In a push-action cleaner, a rack turns this gear and the gear winds a reel, but only on the push. On the return the gear must slip under the reel. Measure from the gear's underside on its axis.

- Axle: fixed, 3.76 to 3.8 mm across at this height. A floor lies 0.1 mm below.
- Rack: acetal, module 0.7, 20° pressure angle, pitch line 7 mm from the axis, teeth up to 1.9 mm high. It moves 12 mm each way. The push turns the gear anticlockwise, seen from above.
- Reel: acetal, underside at 2.5 mm, pushed down by a 0.5 N spring and free to lift 0.7 mm. It has 20 saw teeth pointing down, 0.5 mm high, at radii from 4.8 to 6 mm. A knot of strand hangs below it at a radius of 4.15 mm. A pawl stops the reel from turning back.

Normal loads are a few newtons. When the strand runs out, the rack may push with about 20 N, once, before the strand breaks. No lubricant. 200,000 a year.

A pitch line at 7 mm with module 0.7 means 20 teeth, and 12 mm of rack turns them by 98°. Rack and reel are both acetal, so I choose PA6 to avoid running like on like without grease.

The gear is 2 mm thick, with 0.1 mm of backlash. On its rim stands a crown of 20 saw teeth, 0.5 mm high, that matches the reel's. The sheer faces drive. On the return the ramps lift the reel against its spring and slip.

A hub of 6 mm rises to 2.5 mm and carries the reel. Between hub and rim the top is hollowed by 0.8 mm, which gives the knot room to pass. The bore is 3.9 mm.

The 20 N at the end of life gives about 47 MPa at a tooth's root (20/(1.9 x 0.7 x 0.32)). That is near the limit of moist PA6, but it comes once, on a spent tool. Two mould halves form the part, with a pin gate on the hub.

The part in FreeCAD (millimetres):

```python
"""Pinion. Involute teeth, a crown on the rim, and a hollow for the strand's knot."""

from math import acos, cos, pi, radians, sin, tan
import FreeCAD as App
import Part
from FreeCAD import Vector

draft, core_draft = 0.6, 0.5
play = 0.1
floor_z, roof_z = -5.8, 5.7
axle_d = 4
reel_z = -3.2
drive_teeth = 20  # on the gear and on both crowns, its own and the reel's
crown_r = 4.8
crown_w = 1.2
crown_h = 0.5
crown_ramp = 0.75
crown_land = 0.2
module, pressure_angle, backlash = 0.7, radians(20), 0.1
pinion_z = floor_z + play
pinion_w, pinion_web, pinion_hub_d = reel_z - crown_h - pinion_z, 1.2, 6
pitch_r = module * drive_teeth / 2


def widened(d, length, angle=core_draft):
    return d + 2 * length * tan(radians(angle))


def ring(tooth):
    """The tooth, repeated around the Z axis."""
    return [
        tooth.rotated(Vector(0, 0, 0), Vector(0, 0, 1), 360 / drive_teeth * i)
        for i in range(drive_teeth)
    ]


def crown(z):
    """A ring of saw teeth that stand at height z. Two such rings lock one way, and ride over each other the other way."""
    profile = Part.makePolygon([
        Vector(crown_r, 0, z),
        Vector(crown_r, 0, z + crown_h),
        Vector(crown_r, -crown_land, z + crown_h),
        Vector(crown_r, -crown_land - crown_ramp, z),
        Vector(crown_r, 0, z),
    ])
    return ring(Part.Face(profile).extrude(Vector(crown_w, 0, 0)))


base_r, root_r, tip_r = pitch_r * cos(pressure_angle), pitch_r - 1.25 * module, pitch_r + module


def flank(r, side):
    angle = acos(min(base_r / r, 1))
    half = (pi * module - backlash) / (4 * pitch_r) + tan(pressure_angle) - pressure_angle - tan(angle) + angle
    return Vector(r * cos(half), side * r * sin(half), 0)


# each tooth is rooted well inside the root circle
outline = Part.Wire([
    Part.LineSegment(flank(crown_r, 1), flank(base_r, 1)).toShape(),
    Part.Arc(flank(base_r, 1), flank(pitch_r, 1), flank(tip_r, 1)).toShape(),
    Part.LineSegment(flank(tip_r, 1), flank(tip_r, -1)).toShape(),
    Part.Arc(flank(tip_r, -1), flank(pitch_r, -1), flank(base_r, -1)).toShape(),
    Part.LineSegment(flank(base_r, -1), flank(crown_r, -1)).toShape(),
    Part.LineSegment(flank(crown_r, -1), flank(crown_r, 1)).toShape(),
])
tooth = Part.Face(outline).extrude(Vector(0, 0, pinion_w))

hollow = Part.makeCylinder(crown_r - play, pinion_w - pinion_web, Vector(0, 0, pinion_web))
hub = Part.makeCylinder(pinion_hub_d / 2, pinion_w + crown_h)
bore_d = widened(axle_d, pinion_z + pinion_w - roof_z, draft) + play  # fits the thin end of the drafted axle
bore = Part.makeCylinder(bore_d / 2, pinion_w + 3 * crown_h, Vector(0, 0, -crown_h))

pinion = (
    Part.makeCylinder(root_r, pinion_w)
    .multiFuse(ring(tooth))
    .cut(hollow)
    .fuse(hub)
    .multiFuse(crown(pinion_w))
    .cut(bore)
    .removeSplitter()
)

result = pinion
Part.show(result)
```
